One pin is wanted for all four wheels of a toy car, 400,000 a year. In front, two pins lie end to end across the car, each turning in plastic bearings centred 2.7 and 29 mm from the car's middle plane. Each carries a wheel pressed onto its outer end; the wheel's middle is 48.5 mm out, it takes 27 N upward, and its hub may be no more than 8 mm thick outside. The pin must not pull out through the bearings, and the two must be able to back each other while the wheels are pressed on. At the rear the pin stands still in a plastic fork whose outer faces are 47.4 mm apart, gripped in one arm, with a wheel turning on it; neither end may stick out. Bores will be made to suit the pin.

The front wheel sets the thickness: 27 N acts 19.5 mm outside the outer bearing, so a 4 mm pin bends at 27 x 19.5/6.28 = 84 MPa. A 3 mm pin would see 199 MPa and bear on less plastic, while 4 mm still leaves the 8 mm hub a 2 mm wall.

The rear fork sets the length. A 46 mm shank and a 1.2 mm head make 47.2 mm, just inside its 47.4 mm. In front the same pin ends about 1 mm short of the wheel's middle, deep enough in the hub.

The 6 mm head stops it pulling out, and its flat face backs the other pin. The head takes only 1.2 x (6/4)² = 2.7 mm of wire, so it forms in one blow. Cold heading from low-carbon steel wire suits this quantity. A knurl rolled on the last 7 mm grips the plastic without cement, 0.3 mm chamfers lead the pin in, and zinc plating keeps rust off.

The model, in CadQuery:

```python
"""Axle. The same pin serves all four wheels. The knurl that is rolled on its tip is drawn plain."""

import cadquery as cq

HEAD_D, HEAD_H = 6, 1.2
AXLE_D = 4
AXLE_L = 46
BREAK = 0.3

axle = (
    cq.Workplane("XY")
    .circle(HEAD_D / 2)
    .extrude(HEAD_H)
    .faces(">Z")
    .chamfer(BREAK)
)
pin = (
    cq.Workplane("XY")
    .circle(AXLE_D / 2)
    .extrude(-AXLE_L)
    .faces("<Z")
    .chamfer(BREAK)
)

result = axle.union(pin)
```
